A small part is wanted to join an ammeter's pointer and hairspring to its aluminium shaft. We build 20,000 meters a year.

Heights are from the shaft's shoulder. Above it the shaft is 1.03 mm across and 2.5 long. The pointer is a 0.5 mm aluminium strip with a 2.15 hole, and its underside must sit at 0.4. The hairspring, phosphor bronze 0.25 wide, has its first half turn wound to an inside radius of 0.85, between heights 2.0 and 2.25, and is soldered there. The front bearing screw's face is at 3.2 and mustn't be touched.

The pointer takes knocks when it meets its stops, and must never turn relative to the shaft. The spring's torque is under 5 µN·m. Weight on the bearings should stay low, and the part must not be magnetic.

The spring has to be soldered, and aluminium takes solder badly, so the hub is brass C260. It is turned from bar in one setting, which keeps the pointer's seat and the spring's seat true to the bore.

From the bottom up it has three steps:

- A flange 2.8 across and 0.4 thick sits on the shaft's shoulder and sets the pointer's height.
- A seat 2.1 across fits the pointer's 2.15 hole. Its upper lip is staked outwards to 2.7, so it overlaps the strip by about 0.3 all round and clamps it.
- A collet 1.7 across matches the spring's 0.85 radius and leaves the solder joint well above the staking.

The bore is 1.05, giving the adhesive 0.02 on the diameter over the full 2.5 length. The hub ends level with the shaft, 0.7 below the bearing screw.

The model, in OpenSCAD:

```openscad
// Hub. The shaft's shoulder, from which the brief's heights are taken, lies at z = 2.5 here.

$fn = 96;

STAFF_L = 33;
STAFF_Z = -28;
SEAT_BORE = 1.05;
HUB_D = 2.8;
HUB_Z = 2.5;
HUB_SEAT_D = 2.1;
COLLET_D = 1.7;
STAKE_D = 2.7;
STAKE_H = 0.25;
POINTER_T = 0.5;
CROSS_Z = 2.9;
HUB_TOP = STAFF_Z + STAFF_L;
LIP_H = STAKE_H * (pow(STAKE_D, 2) - pow(COLLET_D, 2)) / (pow(HUB_SEAT_D, 2) - pow(COLLET_D, 2));  // the hub's lip before it is staked

staked = true;

seat_z = CROSS_Z + POINTER_T;
rim_d = staked ? STAKE_D : HUB_SEAT_D;
rim_h = staked ? STAKE_H : LIP_H;

module hub() {
    rotate_extrude()
        polygon([
            [SEAT_BORE / 2, HUB_Z],
            [HUB_D / 2, HUB_Z],
            [HUB_D / 2, CROSS_Z],
            [HUB_SEAT_D / 2, CROSS_Z],
            [HUB_SEAT_D / 2, seat_z],
            [rim_d / 2, seat_z],
            [rim_d / 2, seat_z + rim_h],
            [COLLET_D / 2, seat_z + rim_h],
            [COLLET_D / 2, HUB_TOP],
            [SEAT_BORE / 2, HUB_TOP]
        ]);
}

hub();
```
